A small tracked robot needs a top that joins its two sides and carries the user's equipment. Datum: middle of the top face, x across, y lengthwise, front toward -y.

- Side plates: 2 mm tabs beneath, from x ±63.5 outward and from y ±23 to ±70, with M3 holes at x ±67.7, y ±32 and ±62.
- Two headlamps face forward at x ±29, 17 below the top. Their holders have an M12 thread, a 14 mm rim and a nut 15 across flats.
- Standard servo centred at (0, 8), long side across: body 40.5 x 20, ear holes 48 x 10.
- Micro servo centred at (0, -74.8), long side across: body 23 x 12.2, ear holes 28.5 apart.
- A cell holder, 76 x 41, long side across, hangs below, centred on two M2 screws at (0, 42) and (0, 61) that reach 2 mm above its seat.
- Load: 49 N at the middle. The wheels carry it 104 mm out on each side, and only this part ties the sides together.
- An area 120 x 170 on top stays free of anything proud.
- The tracks leave 173 mm between them.
- Dry, dusty use; light weight matters.
- 2,000 a year.

One sheet can do the work of a top and a lamp bracket, so I cut it from 2 mm 5052-H32 by laser and bend a front flange down. At 2,000 a year, the many openings don't justify a die.

The top is 150 x 194 mm. About 128 mm of section remains along the centreline. Half the load on each side, 104 mm out, gives 24.5 x 104 / (128 x 2² / 6) = 30 MPa, low for this alloy.

The flange is 104 mm wide and 32 deep. Its 12.2 mm lamp holes leave the nuts clear of the bend.

The servo openings are 41 x 21 and 25 x 12.6 mm, with slots that reach the ear screws. The cell holder's two holes are tapped M2 in the sheet, five threads deep, so no nut stands on the free area.

The remaining holes and slots are left for users' own parts and leads. Eight 3.8 mm holes stand at x ±59, y ±38.7 and ±54.7, where a nut clears the side plates' tabs by 1.3 mm; at x ±63 the tabs would cover 1.4 mm of each hole, and no M3 screw would pass. Over the cell holder, x ±38 and y 31 to 72, there are no screw holes for users: the holder would close them, and a screw there would point at a cell. For the same reason the slots at x ±33.2 end at y 28, which leaves room for a nut beside the holder. The sheet is anodised against wear.

The model, in CadQuery:

```python
"""Deck. Top face on z = 0, lamp flange bent down at -y."""

import math

import cadquery as cq

SHEET = 2
BEND_R = 2
DECK_W, DECK_L, DECK_R = 150, 194, 9
FLANGE_W, FLANGE_H, FLANGE_R = 104, 32, 10
LAMP_X, LAMP_DROP, LAMP_HOLE = 29, 17, 12.2
M3_HOLE = 3.4
DECK_SCREW_X, DECK_SCREW_Y = 67.7, (32, 62)
HOLDER_Y, HOLDER_SCREW_GAP = 51.5, 19
HOLDER_SCREWS = [(0, HOLDER_Y + s * HOLDER_SCREW_GAP / 2) for s in (-1, 1)]
# Users' screw holes and slots keep clear of the side plates' tabs and the cell holder
QUARTER_HOLES = [(65, 87), (DECK_SCREW_X, 10), (59, 38.7), (59, 54.7), (49, 38.7), (49, 54.7), (44, 32), (44, 61.5)]
SIDE_HOLES = {14: [(43.6, 0)], 7.6: [(36.5, -47), (31, -70.5)], 3.8: [(41, -16), (41, -77.5)], 3: [(10.5, 27.7)]}
SINGLE_HOLES = {14: [(0, 74)], 3.8: [(0, 26.2)],
                3: [(-26, -15.6), (-21, -15.6), (21, -15.6), (-26, -62.5), (-21, -62.5), (21, -62.5),
                    (-19, -22.2), (-19, -49.4), (24, -22.2), (24, -30), (24, -36.8), (24, -57.7), (11.2, -38.2)]}
QUARTER_HOLE_D = 3.8
END_SLOT, CORNER_SLOT = (0, 87.3, 83.5, 4), (58, 80, 19, 3)  # x, y, length, width
SIDE_SLOTS, CROSS_SLOT = [(58, 0, 22.5, 3), (33.2, 24.2, 7.6, 3)], (0, -45.5, 30, 3)
SERVO_Y, SERVO_L, SERVO_W, SERVO_SCREWS, SERVO_SCREW_GAP = 8, 41, 21, 48, 10  # standard servo: body 40.5 x 20, ear holes 48 x 10
MICRO_Y, MICRO_L, MICRO_W, MICRO_SCREWS = -74.8, 25, 12.6, 28.5  # 9 g micro servo: body 23 x 12.2
SERVO_NOTCH, MICRO_NOTCH = 3.4, 2.6


def both_sides(points):
    return [(s * x, y) for x, y in points for s in (-1, 1)]


def quarters(points):
    return [(x, s * y) for x, y in both_sides(points) for s in (-1, 1)]


def deck_openings():
    """Every hole, slot and servo opening in the deck's top."""
    holes = [
        (M3_HOLE, quarters([(DECK_SCREW_X, y) for y in DECK_SCREW_Y])),
        (QUARTER_HOLE_D, quarters(QUARTER_HOLES)),
        *((d, both_sides(p)) for d, p in SIDE_HOLES.items()),
        *SINGLE_HOLES.items(),
        (2, HOLDER_SCREWS),
    ]
    openings = cq.Workplane("XY")
    for d, points in holes:
        openings = openings.pushPoints(points).circle(d / 2).extrude(-SHEET)

    openings = openings.pushPoints([(0, END_SLOT[1]), (0, -END_SLOT[1])]).slot2D(*END_SLOT[2:]).extrude(-SHEET)
    for x, y in quarters([CORNER_SLOT[:2]]):
        angle = -45 if x * y > 0 else 45
        openings = openings.pushPoints([(x, y)]).slot2D(*CORNER_SLOT[2:], angle).extrude(-SHEET)
    for x, y, length, width in SIDE_SLOTS:
        openings = openings.pushPoints(both_sides([(x, y)])).slot2D(length, width, 90).extrude(-SHEET)
    openings = openings.pushPoints([CROSS_SLOT[:2]]).slot2D(*CROSS_SLOT[2:]).extrude(-SHEET)

    return (
        openings
        .pushPoints([(0, SERVO_Y)]).rect(SERVO_L, SERVO_W).extrude(-SHEET)
        .pushPoints([(0, SERVO_Y + s * SERVO_SCREW_GAP / 2) for s in (-1, 1)])
        .slot2D(SERVO_SCREWS + SERVO_NOTCH, SERVO_NOTCH).extrude(-SHEET)
        .pushPoints([(0, MICRO_Y)]).rect(MICRO_L, MICRO_W).extrude(-SHEET)
        .pushPoints([(0, MICRO_Y)])
        .slot2D(MICRO_SCREWS + MICRO_NOTCH, MICRO_NOTCH).extrude(-SHEET)
    )


flange_face = -DECK_L / 2 - BEND_R
deck = (
    cq.Workplane("XY")
    .rect(DECK_W, DECK_L)
    .extrude(-SHEET)
    .edges("|Z")
    .fillet(DECK_R)
    .cut(deck_openings())
)

outer_r = BEND_R + SHEET
c45 = math.sqrt(0.5)
bend = (
    cq.Workplane("YZ", origin=(0, -DECK_L / 2, -SHEET - BEND_R))
    .moveTo(0, BEND_R)
    .lineTo(0, outer_r)
    .threePointArc((-outer_r * c45, outer_r * c45), (-outer_r, 0))
    .lineTo(-BEND_R, 0)
    .threePointArc((-BEND_R * c45, BEND_R * c45), (0, BEND_R))
    .close()
    .extrude(FLANGE_W / 2, both=True)
)

flange = (
    cq.Workplane("XZ", origin=(0, flange_face, 0))
    .moveTo(0, -(FLANGE_H + SHEET + BEND_R) / 2)
    .rect(FLANGE_W, FLANGE_H - SHEET - BEND_R)
    .extrude(SHEET)
    .edges("|Y")
    .edges("<Z")
    .fillet(FLANGE_R)
    .pushPoints(both_sides([(LAMP_X, -LAMP_DROP)]))
    .circle(LAMP_HOLE / 2)
    .cutBlind(SHEET)
)

result = deck.union(bend).union(flange)
```
